The cables of a robot's upper arm come out into a shallow recess on its side, and this part encloses them.
1. Datum: the arm's lower pivot, z along the arm, y along the pivot from the arm's middle plane; points are (x, z). The flat seat lies at y = 88 and faces +y. Its edge follows radius 56 about (24, 275), radius 63 about (0, 440) and a hollow radius 400 about (−435, 278), joined by tangents.
2. M4 threads in the seat are at (−53.5, 464), (−44.5, 382.5), (−32, 314), (−12, 238.5), (69.5, 251), (70.5, 328), (62.5, 405) and (46.5, 475.5).
3. A gasket 0.8 mm thick when closed lies between.
4. The cables rise 16 mm above the seat.
5. Users attach light accessories to two M4 threads at (15, 370) and (45, 370), which must not leak.
6. Outside: coolant, chips, knocks; IP67.
7. 800 a year.

A deep-sided lid with a curved outline and thick places for threads suits casting, and 800 a year suits a sand pattern. I use A356 aluminium, mill the rim flat and paint the outside.

The top is 4 mm thick and its inside stands 21 mm above the seat, 5 mm clear of the cables; under the accessory bosses 2 mm is left. The side wall is about 12.5 mm thick at the rim, because the screws are sunk into it. Each has an 8.5 mm pocket open to the edge, with 7.2 mm of metal under its head and more than 3 mm between pocket and cable room. The heads then do not stand out where chips or sleeves could catch.

The accessory bosses rise 2 mm outside and hang 3 mm inside. That gives 9 mm of metal, so the 5 mm threads end blind and cannot leak. Sloped sides and rounded edges let the pattern draw.

The model, in FreeCAD:

```python
"""Cable cover."""

import math

import FreeCAD as App
import Part
from FreeCAD import Vector

UPPER_L = 440
STOCK = 2
RIM = 10
SQUEEZED = 0.8
PITCH = {3: 0.5, 4: 0.7, 5: 0.8, 6: 1, 8: 1.25, 10: 1, 12: 1}  # M10 and M12 are fine threads
CLEARANCE = {3: 3.4, 4: 4.5, 5: 5.5, 6: 6.6}
PRONG_SEAT_Y = 88
OVAL_TOP, OVAL_LOW, OVAL_HOLLOW = (0, UPPER_L, 63), (24, 275, 56), (-435, 278, -400)
OVAL = [OVAL_LOW, OVAL_TOP, OVAL_HOLLOW]
ARM_COVER_Y, ARM_COVER_WALL, ARM_HEAD_Y, ARM_BOSSES = 113, 4, 96, [(15, 370), (45, 370)]
ARM_SCREWS = [(-53.5, 464, 156), (-44.5, 382.5, 196), (-32, 314, 185), (-12, 238.5, 225), (69.5, 251, 332), (70.5, 328, 6), (62.5, 405, 6),
              (46.5, 475.5, 37)]
BOSS_D = 11
BOSS_H = 2


def polar(radius, angle):
    return Vector(radius * math.cos(math.radians(angle)), radius * math.sin(math.radians(angle)), 0)


def rounded(points):
    """Lines in the XZ plane through points (u, v) or (u, v, radius of that corner)."""
    edges, last = [], Vector(points[0][0], 0, points[0][1])
    for before, corner, after in zip(points, points[1:], points[2:]):
        at, radius = Vector(corner[0], 0, corner[1]), corner[2] if len(corner) > 2 else 0
        back, on = [(Vector(p[0], 0, p[1]) - at).normalize() for p in (before, after)]
        half = math.acos(back.dot(on)) / 2
        leg = radius / math.tan(half)
        edges.append(Part.LineSegment(last, at + back * leg).toShape())
        if radius:
            middle = at + (back + on).normalize() * (radius * (1 / math.sin(half) - 1))
            edges.append(Part.Arc(at + back * leg, middle, at + on * leg).toShape())
        last = at + on * leg
    return [*edges, Part.LineSegment(last, Vector(points[-1][0], 0, points[-1][1])).toShape()]


def turned(points):
    """A turned piece, from (radius, height) points, revolved about z."""
    section = Part.Face(Part.Wire(rounded([*points, points[0]])))
    return section.revolve(Vector(0, 0, 0), Vector(0, 0, 1), 360)


def tangents(circles):
    """For each circle of an outline: its centre, its radius, the outward direction where the outline meets it, and how far it turns on it."""
    leave = []
    for (x0, y0, r0), (x1, y1, r1) in zip(circles, [*circles[1:], circles[0]]):
        leave.append(math.degrees(math.atan2(y1 - y0, x1 - x0) - math.acos((r0 - r1) / math.hypot(x1 - x0, y1 - y0))))
    return [(Vector(x, y, 0), r, meet, (out - meet) % 360 if r > 0 else -((meet - out) % 360))
            for (x, y, r), meet, out in zip(circles, [leave[-1], *leave], leave)]


def outline(circles, inset=0):
    """The face that a band round these circles encloses."""
    arcs = [[centre + polar(r - inset, meet + turn * k / 2) for k in range(3)] for centre, r, meet, turn in tangents(circles)]
    edges = []
    for a, b in zip(arcs, [*arcs[1:], arcs[0]]):
        edges += [Part.Arc(*a).toShape(), Part.LineSegment(a[2], b[0]).toShape()]
    return Part.Face(Part.Wire(edges))


def slab(circles, edge):
    """A body with this outline in x and y, and this edge all round: points (inset, z) or (inset, z, radius)."""
    faces, stations = [], tangents(circles)
    for (centre, r, meet, turn), (after, r_after, _, _) in zip(stations, [*stations[1:], stations[0]]):
        start, end = [App.Placement(centre + polar(r, a), App.Rotation(Vector(0, 0, 1), a + 180)) for a in (meet, meet + turn)]
        along = after + polar(r_after, meet + turn) - end.Base
        for line in rounded(edge):
            faces.append(line.transformed(start.toMatrix()).revolve(centre, Vector(0, 0, math.copysign(1, turn)), abs(turn)))
            faces.append(line.transformed(end.toMatrix()).extrude(along))
    for point in (edge[0], edge[-1]):
        faces.append(outline(circles, point[0]).translated(Vector(0, 0, point[1])))
    skin = Part.Compound(faces)
    skin.sewShape()
    return Part.Solid(skin.Shells[0]).removeSplitter()


def boss(place, d, root, radius=1):
    """A round boss whose top lies at the place, running root into the body."""
    shape = turned([(0, 0), (d / 2, 0, radius), (d / 2 + root * 0.05, -root), (0, -root)])
    return shape.transformed(place.toMatrix())


def arm_cover_casting():
    rim, top = PRONG_SEAT_Y + SQUEEZED - STOCK, ARM_COVER_Y
    upright, inverted = App.Rotation(), App.Rotation(Vector(1, 0, 0), 180)

    body = slab(OVAL, [(0, rim), (0.4, top - 12, 5), (14, top, 10), (22, top)])
    body = body.fuse([boss(App.Placement(Vector(x, z, top + BOSS_H), upright), BOSS_D, BOSS_H + 1) for x, z in ARM_BOSSES])
    body = body.removeSplitter()
    # where the bosses stand on the flat top
    feet = [e for e in body.Edges
            if isinstance(e.Curve, Part.Circle) and abs(e.Curve.Center.z - top) < 0.01 and e.Curve.Radius < BOSS_D]
    body = body.makeFillet(BOSS_H / 2, feet)

    room = slab(OVAL, [(RIM + 2.5, rim - 1), (RIM + 3.2, top - 9, 3), (17.5, top - ARM_COVER_WALL, 6),
                       (22, top - ARM_COVER_WALL)])
    room = room.cut([boss(App.Placement(Vector(x, z, top - 7), inverted), BOSS_D, 4) for x, z in ARM_BOSSES])
    return body.cut(room)


def arm_cover_tools():
    # rim
    tools = [Part.makeBox(160, 300, 6, Vector(9 - 160 / 2, 360 - 300 / 2, PRONG_SEAT_Y + SQUEEZED - 6))]

    for x, z, out in ARM_SCREWS:
        # screw notches, open to the cover's edge
        notch = outline([(0, 0, 8.5 / 2), (9, 0, 8.5 / 2)]).extrude(Vector(0, 0, ARM_COVER_Y - ARM_HEAD_Y))
        place = App.Placement(Vector(x, z, ARM_HEAD_Y), App.Rotation(Vector(0, 0, 1), out))
        tools.append(notch.transformed(place.toMatrix()))
        # screw holes
        tools.append(Part.makeCylinder(CLEARANCE[4] / 2, ARM_HEAD_Y - PRONG_SEAT_Y, Vector(x, z, PRONG_SEAT_Y)))

    # accessory threads, drilled two pitches deeper than the thread
    d, depth = 4, 5
    core, deep = round(d - PITCH[d], 1), depth + 2 * PITCH[d]
    tap = turned([(0, 0), (d / 2, 0), (d / 2, -depth), (core / 2, -depth), (core / 2, -deep), (0, -deep - 0.18 * core)])
    tools += [tap.translated(Vector(x, z, ARM_COVER_Y + BOSS_H)) for x, z in ARM_BOSSES]
    return tools


def make_belt_cover():
    """The cover is modelled lying flat, its depth along z, then mirrored so that its depth runs along y."""
    cover = arm_cover_casting().cut(arm_cover_tools()).removeSplitter()
    return cover.mirror(Vector(0, 0, 0), Vector(0, 1, -1))


result = make_belt_cover()
Part.show(result)
```
